A glass code disc, 12 mm in the bore and 1 thick, and a ring magnet of 12 x 8 x 2 have to turn with a motor shaft at 4,000 rpm on this part. Measured from the motor's mounting face, the shaft's 5.98 mm tail runs from 46 to 54.4 and ends in an M3 thread, with a shim of 0.1 to 0.5 on its end (0.3 normally) and a 1.5 x 10 cross pin (a slotted spring pin, ISO 8752) at 47.2; the disc's face belongs at 53.7 and the magnet's at 55. The disc is shifted by up to 0.1 to centre its track before it is bonded, sensors read the magnet's field, and fixed holes surround the shaft, 12 mm wide from 46.5 to 48.5 and 13 mm from 48.7 to 51.5; 20,000 a year.

Since sensors read the magnet, the hub mustn't draw off its field. Stainless 303 is practically non-magnetic, turns well and needs no plating. All seats are round, so it comes off a lathe, with one milled slot.

A 6 mm bore fits the tail, and an M3 screw pulls the closed end down on the shim. The slot for the cross pin is 1.9 mm wide and 2.1 mm deep. The spring pin measures 1.7 to 1.8 mm before it is driven in, and its ends, which stand 2 mm out of the shaft on each side, open towards that size again. A slot 1.6 mm wide and 1.9 mm deep, enough for a plain pin of 1.5 mm, would be up to 0.2 mm too narrow, and with the thinnest shim no room would remain past the pin, so the hub could hang on the pin and not seat on the shim. This slot is at least 0.1 mm wider than the pin's ends and leaves 0.2 mm past them even with the thinnest shim.

The disc lies on a 17 mm flange, 1.2 mm thick. Its pilot is 11.8 mm, which gives the 0.1 mm of room all round for centring. It stands 1.3 mm high, so the magnet rests on the hub and stays 0.3 mm off the glass. A 7.92 mm nose centres the magnet, and the 10 mm sleeve clears the narrower fixed hole by 1 mm.

CAD program (CadQuery, mm):

```python
"""Disc hub."""

import cadquery as cq

LEAD_IN = 0.4
TAIL_D = 6
SHAFT_END = 54.4
DRIVE_PIN_D = 1.5  # in the shaft; the spring pin's free ends open to as much as 1.8
ENCODER_TOP = 51.5
HUB_FROM, HUB_SLEEVE_D, HUB_FLANGE_D, HUB_FLANGE_T, HUB_END = 46.4, 10, 17, 1.2, 56.5
HUB_SLOT_W, HUB_SLOT_DEPTH, SHIM_T = DRIVE_PIN_D + 0.4, 2.1, 0.3  # the shim is chosen from 0.1 to 0.5, to set the read gap
HUB_FLOOR = SHAFT_END + SHIM_T
DETECTOR_T = 1
HEAD_H = 0.9
READ_GAP = 0.3
DISC_Z = ENCODER_TOP + DETECTOR_T + HEAD_H + READ_GAP
DISC_BORE = 12
CENTRING = 0.1  # the disc's room on its hub, in which its track is centred before the bond sets
TURN_MAGNET, TURN_MAGNET_Z = (12, 8, 2), 55  # outside, bore, thickness
CLEARANCE = {2: 2.4, 2.5: 2.9, 3: 3.4}


def hub_outside():
    """(radius, z) from the screw's face, over the seats of the turn magnet and the disc, to the sleeve's end."""
    nose, pilot, flange, sleeve = TURN_MAGNET[1] / 2 - 0.04, DISC_BORE / 2 - CENTRING, HUB_FLANGE_D / 2, HUB_SLEEVE_D / 2
    return [(nose - LEAD_IN, HUB_END), (nose, HUB_END - LEAD_IN), (nose, TURN_MAGNET_Z), (pilot - LEAD_IN, TURN_MAGNET_Z), (pilot, TURN_MAGNET_Z - LEAD_IN),
            (pilot, DISC_Z), (flange, DISC_Z), (flange, DISC_Z - HUB_FLANGE_T), (sleeve, DISC_Z - HUB_FLANGE_T), (sleeve, HUB_FROM + LEAD_IN), (sleeve - LEAD_IN, HUB_FROM)]


def hub_bore():
    bore, hole = TAIL_D / 2, CLEARANCE[3] / 2
    return [(bore + LEAD_IN, HUB_FROM), (bore, HUB_FROM + LEAD_IN), (bore, HUB_FLOOR), (hole, HUB_FLOOR), (hole, HUB_END)]


slot = (
    cq.Workplane("XY", origin=(0, 0, HUB_FROM))
    .box(HUB_FLANGE_D, HUB_SLOT_W, HUB_SLOT_DEPTH, centered=(True, True, False))
)

hub = (
    cq.Workplane("XZ")
    .polyline(hub_outside() + hub_bore())
    .close()
    .revolve(360, (0, 0, 0), (0, 1, 0))
    .cut(slot)
)

result = hub
```
